This arm carries one driven wheel of an 80 kg store robot and lets it move 10 mm up and down. Datum is the axle line at the gearbox face. The gearbox has a 40 mm pilot and four M5 threads on a 70 mm circle. The axle runs in two 17 × 35 × 10 mm bearings, 8 mm apart, the first starting 30 mm out; the tyre's middle is 68 mm out. A cap with four M4 screws on a 45 mm circle keeps the bearings in. The pivot lies 125 mm along travel from the axle and 30 mm below it: a 12 mm pin with two bushes of 14 mm outside diameter and 1 mm thick flanges, in a fork 30.3 mm wide. A spring of 22 mm diameter presses down with 150 N, 72 mm from the pivot, its foot 14 mm below the axle, with an M8 bolt through it. A rubber stop hangs 42 mm above the axle, 110 mm from the pivot. Fork, spring and stop are centred 14 mm out from the gearbox face. Worst load: 1,200 N upward at the tyre. 200 a year.

Bearings, gearbox pilot and pivot must be true to one another, so the arm is one piece, milled from 6061-T6 plate in three set-ups. Its plate is 28 mm thick, which with the two bush flanges fills the fork but for 0.3 mm.

A 64 mm square head takes the gearbox and ends 10 mm under the stop. A 56 mm boss carries the bearings out to 58 mm, close to the tyre's middle. Their bore is 28.2 mm deep for a 28 mm stack, so the outer rings keep 0.2 mm of float under a screwed cap.

An 18 mm high web runs to the pivot eye and is the spring's seat. Its 12 mm hole lets the M8 bolt lean as the arm swings. The worst load twists the web, as the tyre stands 54 mm outside the arm's middle: 65 N m. Beside the hole that puts 3.2 kN on each 8 by 18 mm leg, 23 MPa in shear, and bends it over the hole's 12 mm with about 45 MPa, far below what 6061-T6 bears.

The part in CadQuery (millimetres):

```python
"""Swing arm.

The origin is on the axle line at the gearbox face; x runs along travel, y up, z outward to the wheel.
"""

from math import sqrt
import cadquery as cq

WHEEL_D = 150
ARM_T = 28
ARM_L = 125
PIVOT_Z = 45  # low, so that thrust takes little load off the tyre
ARM_DROP = WHEEL_D / 2 - PIVOT_Z
ARM_HEAD, ARM_WEB, ARM_EYE, ARM_BOSS = 64, 18, 32, 56
BEARING = (17, 35, 10)  # 6003-2RS C3
BEARING_Z, SPACER_L = 30, 8  # along the axle from the gearbox face
BOSS_Z = BEARING_Z + 2 * BEARING[2] + SPACER_L
CAP_PCD = 45
GEAR = dict(frame=60, pilot=40, pcd=70, shaft=14, shaft_l=22, length=52, ratio=20)  # 60 mm frame planetary gearbox
BORE_PLAY, END_FLOAT = 0.01, 0.2  # the outer rings slide in H7 between shoulder and cap
BUSH_D = 14
ROD_X = 72
ROD_HOLE = 12
LEAD_IN = 0.5

GEAR_PITCH, CAP_PITCH = GEAR["pcd"] / sqrt(2), CAP_PCD / sqrt(2)
CLEAR = {3: 3.4, 4: 4.5, 5: 5.5, 6: 6.6, 8: 9, 10: 11}  # ISO 273, medium


def arm_outline():
    """A square head, and a web along its foot to the pivot's eye."""
    half = ARM_HEAD / 2
    web_top = ARM_WEB - half
    corner, blend, eye_r = 6, 10, ARM_EYE / 2
    # centre of the blend between the eye and the foot, from the eye's centre
    dy = ARM_DROP - half - blend
    dx = sqrt((eye_r + blend) ** 2 - dy**2)
    k = eye_r / (eye_r + blend)
    return (
        cq.Workplane("XY")
        .moveTo(-ARM_L, web_top)
        .threePointArc((-ARM_L - eye_r, -ARM_DROP), (-ARM_L + k * dx, -ARM_DROP + k * dy))
        .tangentArcPoint((-ARM_L + dx, -half), relative=False)
        .lineTo(half - corner, -half)
        .tangentArcPoint((corner, corner))
        .lineTo(half, half - corner)
        .tangentArcPoint((-corner, corner))
        .lineTo(-half + corner, half)
        .tangentArcPoint((-corner, -corner))
        .lineTo(-half, web_top + blend)
        .tangentArcPoint((-blend, -blend))
        .close()
    )


# arm and bearing boss
body = (
    arm_outline()
    .extrude(ARM_T)
    .union(cq.Workplane("XY").circle(ARM_BOSS / 2).extrude(BOSS_Z))
)

# bearing bore, with a shoulder at its foot
body = (
    body.faces(">Z").workplane(origin=(0, 0, 0))
    .hole(BEARING[1] - 4)
    .faces(">Z").workplane(origin=(0, 0, 0))
    .hole(BEARING[1] + BORE_PLAY, BOSS_Z - BEARING_Z + END_FLOAT)
    .faces(">Z").edges(cq.selectors.RadiusNthSelector(0))
    .chamfer(LEAD_IN)
)

# gearbox pilot
body = (
    body.faces("<Z").workplane(origin=(0, 0, 0))
    .hole(GEAR["pilot"], 4)
    .faces("<Z").edges(cq.selectors.RadiusNthSelector(-1))
    .chamfer(LEAD_IN)
)

# pivot bush
body = (
    body.faces("<Z").workplane(origin=(-ARM_L, -ARM_DROP, 0))
    .hole(BUSH_D)
    .edges("%CIRCLE").filter(lambda e: abs(e.radius() - BUSH_D / 2) < 1e-4)
    .chamfer(LEAD_IN)
)

# gearbox and cap screws
body = (
    body.faces("<Z").workplane(origin=(0, 0, 0))
    .rarray(GEAR_PITCH, GEAR_PITCH, 2, 2)
    .hole(CLEAR[5])
    .faces(">Z").workplane(origin=(0, 0, 0))
    .rarray(CAP_PITCH, CAP_PITCH, 2, 2)
    .hole(4, 10)
    .faces(">Z").workplane(origin=(0, 0, 0))
    .rarray(CAP_PITCH, CAP_PITCH, 2, 2)
    .hole(3.3, 13)
)

# the spring's seat
rod_hole = (
    cq.Workplane("XZ", origin=(ROD_X - ARM_L, ARM_WEB - ARM_HEAD / 2, ARM_T / 2))
    .circle(ROD_HOLE / 2)
    .extrude(ARM_WEB)
)

result = body.cut(rod_hole)
```
